This part closes the lower end of an upright steam chamber in a laboratory steriliser.

- It joins a cylindrical shell of 454 mm bore and 3 mm wall, edge to edge.
- In its centre sits a drain socket, 32 mm in diameter and 18 mm long, flush with the inside. All the water must run out there.
- Pipework under the socket leaves room for the inner lowest point to lie up to 105 mm below the shell's edge.
- Pressure: 2.7 bar at most, at about 140 °C, several cycles a day.
- It stands in hot water that picks up spilt media, and is wiped clean.
- The shape must follow EN 13445-3.
- Production is 300 a year.

A flat end would have to be about 10 mm thick to stay at 100 MPa: 0.75 × 0.27 × 227² / 10.2². A dished one can keep the shell's 3 mm, so the two edges match for a butt weld. I choose a torispherical form with a 454 mm crown and a 46 mm knuckle, a tenth of the outside diameter. The crown's membrane stress is 0.27 × 455 / (2 × 3) = 20 MPa. The knuckle is higher and is proved in the pressure test.

A straight skirt of 8 mm above the knuckle keeps the weld off the curve. The whole part is 96 mm deep inside, within the room given.

The middle is flat to 50 mm diameter, with a 32.2 mm hole, so the drain socket sits square and has an even edge to weld to. It is also the lowest place.

316L withstands the hot water, but salt from spilt media can pit it and, at 140 °C, crack it. The operating instructions must therefore have the chamber drained and rinsed after every spill. At 300 a year the part is spun over one former.

The part in OpenSCAD (millimetres):

```openscad
// Bottom. z = 0 is the inner face of its flat middle; the shell's edge lies 95.7 mm above it.
// SHELL_LOW and BOTTOM_Z are heights above the floor on which the steriliser stands.

$fn = 360;

G12 = [20.955, 1.814, 19.1];
BORE = 454;
WALL = 3;  // wall
R_IN = BORE / 2;
SHELL_LOW = 260;
// torispherical bottom to EN 13445-3
CROWN_R = BORE;
KNUCKLE_R = 46;
SKIRT_H = 8;
FLAT_R = 25;
DISH_H = sqrt(pow(CROWN_R - KNUCKLE_R, 2) - pow(R_IN - KNUCKLE_R, 2));
BOTTOM_Z = SHELL_LOW - SKIRT_H - (sqrt(pow(CROWN_R, 2) - pow(FLAT_R, 2)) - DISH_H);
BOSS_PLAY = 0.2;
DRAIN_BOSS = [32, 18, G12, 15];
ARC_STEPS = 32;

function polar(r, angle) = [r * cos(angle), r * sin(angle)];

// The points of an arc about c, after its start.
function arc(c, r, from, to) =
    [for (i = [1 : ARC_STEPS]) c + polar(r, from + (to - from) * i / ARC_STEPS)];

// The bottom's section, from its centre hole to its rim, so far outside its inner face.
function dish_line(out) =
    let (
        centre = sqrt(pow(CROWN_R, 2) - pow(FLAT_R, 2)),
        slope = asin((R_IN - KNUCKLE_R) / (CROWN_R - KNUCKLE_R)),
        flat = [sqrt(pow(CROWN_R + out, 2) - pow(centre + out, 2)), -out],
        flat_angle = atan2(-out - centre, flat[0])
    )
    concat(
        [[(DRAIN_BOSS[0] + BOSS_PLAY) / 2, -out], flat],
        arc([0, centre], CROWN_R + out, flat_angle, slope - 90),
        arc([R_IN - KNUCKLE_R, centre - DISH_H], KNUCKLE_R + out, slope - 90, 0),
        [[R_IN + out, SHELL_LOW - BOTTOM_Z]]
    );

module bottom() {
    inner = dish_line(0);
    outer = dish_line(WALL);
    rotate_extrude()
        polygon(concat(outer, [for (i = [len(inner) - 1 : -1 : 0]) inner[i]]));
}

bottom();
```
